Forty-two of these links make the right-hand track of an indoor robot, so 21,000 are needed a year. Across the track, measure from the wheels' centre plane. Paired sprocket discs lie at 8.0 to 9.9 mm on each side, with 18 teeth that reach 27.6 mm from the axis, for a pitch of 9.2 mm. Paired idler rims, 35 mm in diameter, lie at 9.5 to 11.4 mm, and their standoffs reach up to 10.7 mm from the axle. A fixed side plate stands 24 mm inboard. Links hinge on steel pins 1.2 mm in diameter, pushed in from outside, with a 1.4 mm knurl that ends 2.5 mm below the head and must hold fast in one link. The track must stay on the wheels, bend 27° round an idler, pull 13 N and grip vinyl without grease.

At this volume a mould pays, and acetal slides on steel pins dry. Side cores form the pin holes.

Five knuckles at one end mesh with four at the other. The five have 1.3 mm holes, and the knurl bites in the outermost; the four have 1.4 mm holes and turn on the pin. Their hole is set in by 0.1 mm, so a track under pull has the sprocket's pitch. The hinge bends 45° inward, well over the 27° needed.

The teeth pass through windows from 7.7 to 10.5 mm and push on the round of the knuckle. The idler rims reach 0.9 mm beyond the windows and roll on the plate there.

Two horns, 5.5 mm high, run between the discs. Their outer flanks are flush with the windows, 0.3 mm from the sprocket discs, and their tips lean inward to lead the discs in. They clear the idlers' standoffs by about 1 mm.

The inner edge stops at 19 mm, 5 mm from the side plate. A grooved bar stands 2.8 mm above the pin line, and a rubber pad beside it meets the floor. Hollows between ribs thin the plate to 1 mm.

The bare bar would grip vinyl too weakly. Acetal's friction there is only about 0.25, so with half of the loaded robot's 21 N on it a track would slip at 2.6 N, while its motor pulls 3.8 N at rated torque. The middle hollow therefore has a 2 mm hole through the plate, for the stem of a pull-in rubber pad. The pad fills the hollow and the 5 mm between the ribs, and stands 1 mm above the bar; at a friction of 0.5 or more the track holds 5 N. In rubber of 60 Shore A a pad gives about 0.3 mm under half of a track's load, so the bar stays off the floor. The stem is cut off 3 mm inside the plate, which leaves almost 4 mm to the idlers' standoffs. The designer of the left-hand link is asked for the same hole and pad, so that the robot stands level and pulls straight.

CAD program (CadQuery, mm):

```python
"""Track link right."""

import math
import cadquery as cq

LEFT, RIGHT = -1, 1
SHEET = 1.9  # the stock gauge for 2 mm
PITCH = 9.2
KNUCKLE_R = 1.6
PIN_SEAT, PIN_HOLE = 1.3, 1.4  # in the leading knuckles, which hold the pin, and the trailing ones, which turn on it
KNUCKLE_ROOM, KNUCKLE_GAP = 1.85, 0.25
KNUCKLE_STEP = 4.9
LINK_INNER, LINK_OUTER, FIN_EDGE = -19, 20.5, 23
WEB_T = 1
TREAD = 2.8
GROUSER_FOOT = 3
GROUSER = [(-1, 0), (GROUSER_FOOT, 0), (1.5, TREAD), (-0.8, TREAD)]
GROUSER_SPAN = [(-18.5, 0), (17, 0), (17, KNUCKLE_R), (14.5, TREAD), (-17.5, TREAD), (-18.5, KNUCKLE_R)]
GROOVES = [(-15, -25), (-10, 25), (-5.5, 25), (-0.5, -10), (4.5, -20), (10.5, 35)]  # place, slant
GROOVE_W, GROOVE_DEPTH = 0.5, 0.25
RIB_W, RIB_H, RIB_RISE = 0.8, 1.3, 2.4
HORN_H, HORN_FOOT, HORN_TIP, HORN_LEAN = 5.5, (4.4, 2.2), (2.6, 1), 0.5  # the tip leans inward, so that the outer flank leads the discs in
TOOTH_PLAY = (0.3, 0.6)  # beside a tooth: to the horn, and to the window's outer edge, which the horns keep it off
TREAD_MARK_Y, TREAD_MARK_D = -3, 1.5
EJECTOR_D, EJECTOR_DEPTH = 2.5, 0.1
PAD_HOLE_X, PAD_HOLE_D = 5, 2  # for the stem of the rubber pad, which grips the floor
PIN_D = 1.2
SPROCKET_GAP = 16
SPROCKET_FACE = SPROCKET_GAP / 2 + SHEET
TAIL_Y = [k * KNUCKLE_STEP for k in (-3, -1, 1, 3)]
WINDOW_INNER, WINDOW_OUTER = SPROCKET_GAP / 2 - TOOTH_PLAY[0], SPROCKET_FACE + TOOTH_PLAY[1]
HORN_Y = WINDOW_INNER - HORN_FOOT[1] / 2
TAIL_W = KNUCKLE_STEP - KNUCKLE_GAP
SLOT_W = KNUCKLE_STEP + KNUCKLE_GAP
PLATE_END, FIN_ROOT = PITCH - KNUCKLE_ROOM, TAIL_Y[-1] + SLOT_W / 2
KNUCKLE_45 = KNUCKLE_R * math.sqrt(0.5)  # x and z of the knuckle's round at 45 degrees


def across(y):
    """A plane for the link's side profile (x, z), from which it is extruded inward."""
    return cq.Workplane("XZ", origin=(0, y, 0))


def link_pockets():
    """The hollows between the ribs on the tread side."""
    return (
        cq.Workplane("XY")
        .pushPoints([(GROUSER_FOOT + 0.2, y) for y in (*TAIL_Y, 0)])
        .rect(PLATE_END - GROUSER_FOOT - RIB_W, TAIL_W - 2 * RIB_W, centered=(False, True))
        .moveTo(PITCH / 2, (FIN_ROOT + FIN_EDGE) / 2)
        .rect(PLATE_END - KNUCKLE_ROOM - 2 * RIB_W, FIN_EDGE - FIN_ROOT - 2 * RIB_W)
        .extrude(WEB_T - KNUCKLE_R)
    )


def link_body():
    """The right link before its pin holes."""
    # grouser, with sloping ends
    span = cq.Workplane("YZ").polyline(GROUSER_SPAN).close().extrude(PITCH, both=True)
    link = across(LINK_OUTER).polyline(GROUSER).close().extrude(LINK_OUTER - LINK_INNER).intersect(span)
    # leading knuckles and the plate that the wheels roll on
    plate = (
        across(LINK_OUTER)
        .moveTo(0, -KNUCKLE_R)
        .lineTo(PLATE_END, -KNUCKLE_R)
        .lineTo(PLATE_END, 0)
        .lineTo(KNUCKLE_R, 0)
        .threePointArc((-KNUCKLE_45, KNUCKLE_45), (0, -KNUCKLE_R))
        .close()
        .extrude(LINK_OUTER - LINK_INNER)
    )
    # outer fin
    fin = (
        cq.Workplane("XY")
        .moveTo(KNUCKLE_ROOM, FIN_ROOT)
        .rect(PLATE_END - KNUCKLE_ROOM, FIN_EDGE - FIN_ROOT, centered=False)
        .extrude(-KNUCKLE_R)
    )
    link = link.union(plate).union(fin).cut(link_pockets())
    # hole through the middle hollow, for the pull-in rubber pad
    link = link.cut(
        cq.Workplane("XY", origin=(PAD_HOLE_X, 0, -KNUCKLE_R)).circle(PAD_HOLE_D / 2).extrude(KNUCKLE_R)
    )
    for y in TAIL_Y:
        # trailing knuckle, between two ribs that sweep up to the grouser
        knuckle = (
            across(y + TAIL_W / 2)
            .moveTo(PITCH, -KNUCKLE_R)
            .lineTo(PLATE_END, -KNUCKLE_R)
            .lineTo(PLATE_END, 0)
            .lineTo(PITCH - KNUCKLE_R, 0)
            .threePointArc((PITCH + KNUCKLE_45, KNUCKLE_45), (PITCH, -KNUCKLE_R))
            .close()
            .extrude(TAIL_W)
        )
        link = link.union(knuckle)
        for rib_y in (y + TAIL_W / 2, y - TAIL_W / 2 + RIB_W):
            rib = (
                across(rib_y)
                .polyline([(KNUCKLE_R, 0), (PITCH, 0), (PITCH, RIB_H), (PITCH / 2, RIB_H), (KNUCKLE_R, RIB_RISE)])
                .close()
                .extrude(RIB_W)
            )
            link = link.union(rib)
        # room under the grouser for the trailing knuckle of the link ahead
        room = (
            across(y + SLOT_W / 2)
            .moveTo(-KNUCKLE_ROOM, -KNUCKLE_ROOM)
            .lineTo(KNUCKLE_ROOM, -KNUCKLE_ROOM)
            .lineTo(KNUCKLE_ROOM, 0)
            .threePointArc((0, KNUCKLE_ROOM), (-KNUCKLE_ROOM, 0))
            .close()
            .extrude(SLOT_W)
        )
        link = link.cut(room)
    for side in (LEFT, RIGHT):
        # window for a sprocket tooth, which drives on the round of the knuckle; the plate outboard of it carries an idler's rim
        window = (
            across(side * (WINDOW_INNER + WINDOW_OUTER) / 2)
            .moveTo(0, -KNUCKLE_R)
            .threePointArc((KNUCKLE_45, -KNUCKLE_45), (KNUCKLE_R, 0))
            .lineTo(KNUCKLE_R, TREAD)
            .lineTo(KNUCKLE_R + PITCH, TREAD)
            .lineTo(KNUCKLE_R + PITCH, 0)
            .lineTo(PITCH, 0)
            .lineTo(PITCH, -KNUCKLE_R)
            .close()
            .extrude((WINDOW_OUTER - WINDOW_INNER) / 2, both=True)
        )
        # guide horn, whose flank runs flush into the window
        horn = (
            cq.Workplane("XY", origin=(PITCH / 2, side * HORN_Y, -KNUCKLE_R))
            .rect(*HORN_FOOT)
            .workplane(offset=-HORN_H)
            .center(0, -side * HORN_LEAN)
            .rect(*HORN_TIP)
            .loft(ruled=True)
        )
        # ejector pad
        ejector = (
            cq.Workplane("XY", origin=(PITCH / 2, side * (TAIL_Y[-1] + RIB_W), -KNUCKLE_R))
            .circle(EJECTOR_D / 2)
            .extrude(EJECTOR_DEPTH)
        )
        link = link.cut(window).union(horn).cut(ejector)
    for y, slant in GROOVES:
        groove = (
            cq.Workplane("XY")
            .box(4, GROOVE_W, GROOVE_DEPTH, centered=(True, True, False))
            .rotate((0, 0, 0), (0, 0, 1), slant)
            .translate((0.5, y, TREAD - GROOVE_DEPTH))
        )
        link = link.cut(groove)
    tread_mark = (
        cq.Workplane("XY", origin=((GROUSER[2][0] + GROUSER[3][0]) / 2, TREAD_MARK_Y, TREAD))
        .circle(TREAD_MARK_D / 2)
        .extrude(-GROOVE_DEPTH)
    )
    return link.cut(tread_mark)


def link_holes():
    """The trailing hole is set in by its play, so that a track under pull has the sprocket's pitch."""
    return (
        cq.Workplane("XZ")
        .circle(PIN_SEAT / 2)
        .moveTo(PITCH - (PIN_HOLE - PIN_D) / 2, 0)
        .circle(PIN_HOLE / 2)
        .extrude(FIN_EDGE, both=True)
    )


def make_track_link_right():
    return link_body().cut(link_holes())


result = make_track_link_right()
```
